- Mounts an ultrasonic distance sensor in the outer skin of a floor-cleaning robot.
- Datum: the skin's outer face. The skin is polyethylene, 5 mm thick, with a 22 mm hole and two 2.7 mm pilot holes for 3.5 mm tapping screws, 17 mm above and below its centre. At the four holes in the machine's sides the skin is flat or bends at a radius of 700 mm. At the two in front it is flat only from 18 mm inboard of the hole's centre to 3.6 mm outboard, and bends back from there at radii of 24 mm inboard and 62 mm outboard.
- Sensor: a cylinder of 16 mm diameter and 30 mm length, with its lead at the back. It is bedded in silicone and looks straight out.
- The sensor's face must sit back from anything that scrapes along the machine, with its beam left free.
- Loads: scrapes along racking; the sensor weighs 15 g.
- Splashing water from all sides. Visible to customers.
- Six per machine, 900 a year.

The holder is a collar with a flange. Its barrel, 21.6 mm outside, drops into the 22 mm hole and reaches 14 mm behind the face. The 16.2 mm bore leaves 0.1 mm all round for silicone, and holds the sensor over 16 mm of its length so that it points straight.

The flange is 46 mm wide and 3.5 mm thick. It covers the cut hole and has room for the screw heads. With the sensor's face 2 mm out from the skin, the flange stands 1.5 mm proud of it and, with the screw heads on it, takes the scrapes. From there the mouth widens from 16.2 to 19 mm, out of the beam's way.

Printing from nylon powder needs no tool, and the flange, barrel and flared mouth come out in one piece. PA12 is tough and takes up little water. The flange's outer edge is rounded by 2 mm, so that it slides off what it touches.

At the two front places the skin bends back under the flange. A flat back would stand 3.1 mm off it at the outboard edge and 0.5 mm at the inboard edge, and racking could catch behind. There the flange's back is built out by as much to follow the skin, which makes its outboard edge 6.6 mm deep. One such shape serves both front places, turned half round so that the deep edge lies outboard. The four holders in the sides keep a flat back. The program draws the front shape, and with AT_FRONT set to False the one for the sides; printed, the second shape costs no tool.

CAD program (CadQuery, mm):

```python
"""Sonar holder."""

import cadquery as cq

SIDES = (-1, 1)

AT_FRONT = True  # False draws the holder for the machine's sides, with a flat back
BENDS = (24, 62)  # the skin's radii inboard and outboard
SKIN = [(-42, -70), (65.6, -70), (65.6, 0), (-42, 0)]  # x, z, with +x outboard: at the front it is flat from -18 to 3.6

skin = cq.Workplane("XZ").polyline(SKIN).close().extrude(30, both=True)
if AT_FRONT:
    skin = skin.edges("|Y and >X and >Z").fillet(BENDS[1])
    skin = skin.edges("|Y and <X and >Z").fillet(BENDS[0])

# flange, deep enough to reach the skin all round
flange = (
    cq.Workplane("XY", origin=(0, 0, -4))
    .circle(23)
    .circle(10)
    .extrude(7.5)
    .faces(">Z")
    .edges(cq.selectors.RadiusNthSelector(-1))
    .fillet(2)
    .cut(skin)  # its back follows the skin
)

# barrel and mouth
barrel = (
    cq.Workplane("XZ")
    .polyline([(8.1, -14), (10.3, -14), (10.8, -13), (10.8, 3.5), (9.5, 3.5), (8.1, 2)])
    .close()
    .revolve(360, (0, 0, 0), (0, 1, 0))
)

result = (
    flange.union(barrel)
    .faces(">Z")
    .workplane(origin=(0, 0, 3.5))
    .pushPoints([(0, s * 17) for s in SIDES])
    .hole(3.8, 4)
)
```
